The wiring of a robot's upper arm is made up on the bench and then slid endwise into the hollow casting, through an opening about 80 mm wide. Design what carries it.

Two cast posts with flat 9.5 mm tops and M4 threads stand 773 mm apart. Count x from the first and y from the line between them. Three latching plug pairs lie side by side at x = 44, and three more at x = 729, at y = −14, 4 and 17. The first two of each group are tied down 30 mm before and behind, the third on the side towards its nearer post only. That third one's lead is also tied near the edge, level with the post. From x = 139 to 634 a single 9 mm bundle runs along y = 0, tied at most every 100 mm. Ties are up to 4.8 mm wide. The wiring weighs under 0.5 kg and swings with the arm. Keep it light; 400 a year.

A long, light carrier with many tie points suits thin sheet. I take 1 mm 5052-H32, laser cut with all its slots, with both sides bent up 9 mm. The sides stiffen it over the 773 mm between posts and keep wires off the casting as it slides in. It is 785 mm long and 54 mm wide, which passes the 80 mm opening.

Each tie has two slots of 6 × 2.5 mm with a 5 mm bridge between them. There are ten such pairs at the plugs and six along the bundle, 99 mm apart. Single slots near one side take the two edge ties.

Between the bundle's ties I cut five windows of 81 × 40 mm. They remove 43 g and leave about 100 g. An 18 mm strip remains at each tie.

The screw holes are slots, 5.5 × 4.5 mm, so they absorb 1 mm of error in the cast posts' spacing.

The part in CadQuery (millimetres):

```python
"""Cable tray. The upper arm's harness is tied to it on the bench; it slides in through the upper opening and is screwed to the two posts.
Here x counts from the axis of J2, the joint at the arm's lower end: the first post stands at x = 56, the second at x = 829. The posts' tops are z = 0"""

import cadquery as cq

UPPER_ARM = 885
CLEAR = {3: 3.4, 4: 4.5, 5: 5.5, 6: 6.6, 8: 9, 10: 11}  # ISO 273, medium
TRAY_SHEET = 1
TRAY_WIDTH = 54
TRAY_HEIGHT = 9
TRAY_END, TRAY_SCREW, TRAY_PLUGS, TRAY_FORK = 50, 56, 100, 195  # from J2 and from J3: its end, its screw, the plug pairs, the trunk's first tie
TRAY_LANES, PLUG_TIE, EDGE_TIE, TRUNK_TIES, TIE_SLOT, TIE_BRIDGE = {"power": -14, "signals": 4, "sensor": 17}, 30, 42, 6, (6, 2.5), 5  # each pair's place across, and from it to its ties
TRAY_SCREWS = [(TRAY_SCREW, 0), (UPPER_ARM - TRAY_SCREW, 0)]
TRAY_BAYS, TRUNK_PITCH = {"J2": (TRAY_PLUGS, 1), "J3": (UPPER_ARM - TRAY_PLUGS, -1)}, (UPPER_ARM - 2 * TRAY_FORK) / (TRUNK_TIES - 1)  # x of the plug pairs, and the way from their joint

t = TRAY_SHEET


def tray_holes():
    """Slots for the cable ties, a window between the trunk's ties, and a slot for each screw."""
    ties = [(x + side * way * PLUG_TIE, lane) for x, way in TRAY_BAYS.values() for which, lane in TRAY_LANES.items() for side in ((-1,) if which == "sensor" else (-1, 1))]
    ties += [(TRAY_FORK + k * TRUNK_PITCH, 0) for k in range(TRUNK_TIES)]
    slots = [(x, y + side * (TIE_BRIDGE + TIE_SLOT[1]) / 2) for x, y in ties for side in (-1, 1)]
    slots += [(x - way * EDGE_TIE, TRAY_LANES["sensor"] + 3) for x, way in TRAY_BAYS.values()]
    windows = (
        cq.Workplane("XY", origin=(UPPER_ARM / 2, 0, 0))
        .rarray(TRUNK_PITCH, 1, TRUNK_TIES - 1, 1)
        .rect(TRUNK_PITCH - 18, TRAY_WIDTH - 14)
        .extrude(t)
        .edges("|Z")
        .fillet(6)
    )
    return (
        cq.Workplane("XY")
        .pushPoints(slots)
        .slot2D(*TIE_SLOT)
        .pushPoints(TRAY_SCREWS)
        .slot2D(CLEAR[4] + 1, CLEAR[4])
        .extrude(t)
        .union(windows)
    )


length = UPPER_ARM - 2 * TRAY_END
inside = (
    cq.Workplane("XY", origin=(TRAY_END, 0, t))
    .box(length, TRAY_WIDTH - 2 * t, TRAY_HEIGHT, centered=(False, True, False))
    .faces("<Z")
    .edges("|X")
    .fillet(t)
)
tray = (
    cq.Workplane("XY", origin=(TRAY_END, 0, 0))
    .box(length, TRAY_WIDTH, TRAY_HEIGHT, centered=(False, True, False))
    .faces("<Z")
    .edges("|X")
    .fillet(2 * t)
    .cut(inside)
    .cut(tray_holes())
)

result = tray
```
